- A square steel tube, 70 mm across, slides at 40 mm/s in a square guide to widen a mower's track. This part lines one of the guide's four walls; four alike line the guide.
- The guide is 80 mm across inside, with inner corners of 5 mm radius and walls of 5 mm. It is 664 mm long from its foot, the datum, where a frame plate closes it.
- Shims of about 0.7 mm go behind each liner.
- A bolted cap shuts the mouth, its inner face 680 mm from the foot.
- Two hose pipes, 16 mm thick, enter through one wall 23 and 47 mm from the foot.
- About 10 kN presses on the liner near the mouth.
- Mud, water, and 50 K of engine heat; no greasing. Yearly need: 3,200.

Acetal slides on steel without grease and hardly takes up water. A 4 mm strip with its 0.7 mm shim fills 4.7 of the 5 mm beside the tube. Spread over 50 x 100 mm near the mouth, 10 kN is 2 MPa, which it bears easily.

The strip is flat, so it is laser-cut and needs no mould. It is 70.4 mm wide, to stay out of the guide's round corners. Eight tabs, alternating between its edges and 1.8 mm proud, rest on the neighbouring strips and keep all four in place without screws.

At the mouth an ear sticks out sideways over the end of the guide's wall, and the cap shuts it in. So the strip is held at one end only. Warmed by 50 K it grows 3.3 mm more than the steel, and its foot stops 4 mm short of the plate. A slot 26 mm wide and 64 deep clears the pipes.

CAD program (build123d, mm):

```python
"""Guide liner."""

from build123d import *

GUIDE = 90
GUIDE_LENGTH = 664
LINER_W, LINER_T, LINER_TAB, LINER_FORK = 70.4, 4, (60, 1.8), (64, 26)  # four strips in each seamless guide rest on each other by tabs
LINER_EAR, LINER_ROOM = 16, 4  # an ear at the guide's mouth fixes each strip, and its foot has room to grow in the engine's heat
KEEPER_PLAY = 0.6
KEEPER_X = GUIDE_LENGTH + LINER_EAR  # its inner face, from the guide's foot


def windows(wide, high, radius, points):
    """Openings with round corners in the open sketch."""
    with Locations(*points):
        RectangleRounded(wide, high, radius, mode=Mode.SUBTRACT)


def guide_strip(wide, thickness, foot=0, tabs=()):
    """From the guide's foot, where it is forked round the standpipes, to the keeper."""
    with BuildPart() as strip:
        with BuildSketch():
            with Locations((foot, 0)):
                Rectangle(KEEPER_X - KEEPER_PLAY - foot, wide, align=(Align.MIN, Align.CENTER))
            windows(2 * LINER_FORK[0], LINER_FORK[1], 10, [(foot, 0)])
            for x, edge in tabs:
                with Locations((x, edge * wide / 2)):
                    Rectangle(LINER_TAB[0], 2 * LINER_TAB[1])
        extrude(amount=-thickness)
    return strip.part


with BuildPart() as liner:
    add(guide_strip(LINER_W, LINER_T, LINER_ROOM, [(KEEPER_X * (k + 0.5) / 8, (-1) ** k) for k in range(8)]))
    with BuildSketch():
        with Locations((GUIDE_LENGTH, -GUIDE / 2)):
            Rectangle(LINER_EAR - KEEPER_PLAY, (GUIDE - LINER_W) / 2, align=(Align.MIN, Align.MIN))
    extrude(amount=-LINER_T)

result = liner.part
```
